This column carries an inspection robot's camera head, and everything in the pedestal hangs on it. It stands between an aluminium foot plate and an aluminium top plate, 279 mm apart.

Heights are from the foot plate, on the column's axis.
- Front and back covers: their bosses end 30 mm ahead of and behind the axis, with M4 screws at ±33.5 mm, 94 and 235 mm up.
- Radio box: two M4 spacers end 40 mm to the left, ±20 mm along, 267 mm up.
- Plug block on the back: M4 screws at ±26 mm, 181 mm up.
- Two leads, 5 and 6 mm, come up through the foot and must reach the plug block from below.
- The 8 kg head acts 440 mm up and 60 mm behind the axis, at 3 g sideways or lengthwise: 104 N m. Its weight adds 5 N m lengthwise, and a sideways load also twists the column with 14 N m. The cameras' aim should not shift by more than 0.1°.
- 400 a year.

The covers and the radio ask for flat faces 60 mm and 80 mm apart. A standard box section of 80 × 60 mm gives both and has room for the leads inside, so the mast is sawn from stock. In 6061-T6 it welds to aluminium plates.

Stiffness matters more than strength. About its weaker axis the 4 mm wall gives 596,000 mm⁴. Load and weight together, 108 N m, cause only 5 MPa, and the top turns by about 0.03°, well within the 0.1° allowed. The twist from a sideways load turns it by less than 0.01°.

The wall is also the nut for everything hung on it: 4 mm holds more than five turns of M4, so there are no inserts. The threads are made in a jig after welding, so that weld distortion does not move them.

A 22 mm window in the back, 111 mm up, lets the leads out below the plug block. They can then turn up into its underside. Sharp edges would chafe the leads as the robot shakes, so the window is rounded by 1 mm at both its edges, inside and outside the wall.

The model, in OpenSCAD:

```openscad
// Mast.

$fn = 96;

SHEET = 3;
BAY_TOP = 438;
BRIDGE_Z = BAY_TOP + SHEET;
EAR = 12;
PEDESTAL_SCREWS = [for (x = [-33.5, 33.5], z = [543, 684]) [x, z]];
MAST = [80, 60];
MAST_WALL = 4;
MAST_FOOT_T = 8;
MAST_TOP = 728;
MAST_Z = BRIDGE_Z + MAST_FOOT_T;
MAST_WINDOW_Z = 560;
MAST_WINDOW_D = 22;
MAST_WINDOW_R = 1;
JUNCTION = [40, 40, 22];  // the head's leads are plugged in here, on the mast's back
JUNCTION_Z = 630;
RADIO_LUG_Y = [-20, 20];
RADIO_LUG_Z = 716;
SIDES = [1, -1];

height = MAST_TOP - MAST_Z;
eps = 0.01;

// Drills through the wall, from its outer face at z = 0 up to its inner face
module drill(d) {
    translate([0, 0, -eps])
        cylinder(d = d, h = MAST_WALL + 2 * eps);
}

// both edges of the window are rounded, for the leads that bend there
module window() {
    rim = MAST_WINDOW_D / 2 + MAST_WINDOW_R;
    rotate_extrude()
        difference() {
            translate([0, -eps])
                square([rim, MAST_WALL + 2 * eps]);
            hull()
                for (z = [MAST_WINDOW_R, MAST_WALL - MAST_WINDOW_R])
                    translate([rim, z])
                        circle(r = MAST_WINDOW_R);
        }
}

difference() {
    linear_extrude(height)
        difference() {
            square(MAST, center = true);
            square([for (size = MAST) size - 2 * MAST_WALL], center = true);
        }

    for (side = SIDES, screw = PEDESTAL_SCREWS)
        translate([screw[0], side * MAST[1] / 2, screw[1] - MAST_Z])
            rotate([side * 90, 0, 0])
                drill(4);

    for (y = RADIO_LUG_Y)
        translate([MAST[0] / 2, y, RADIO_LUG_Z - MAST_Z])
            rotate([0, -90, 0])
                drill(4);

    translate([0, MAST[1] / 2, MAST_WINDOW_Z - MAST_Z])
        rotate([90, 0, 0])
            window();

    for (side = SIDES)
        translate([side * (JUNCTION[0] + EAR) / 2, MAST[1] / 2, JUNCTION_Z - MAST_Z])
            rotate([90, 0, 0])
                drill(4);
}
```
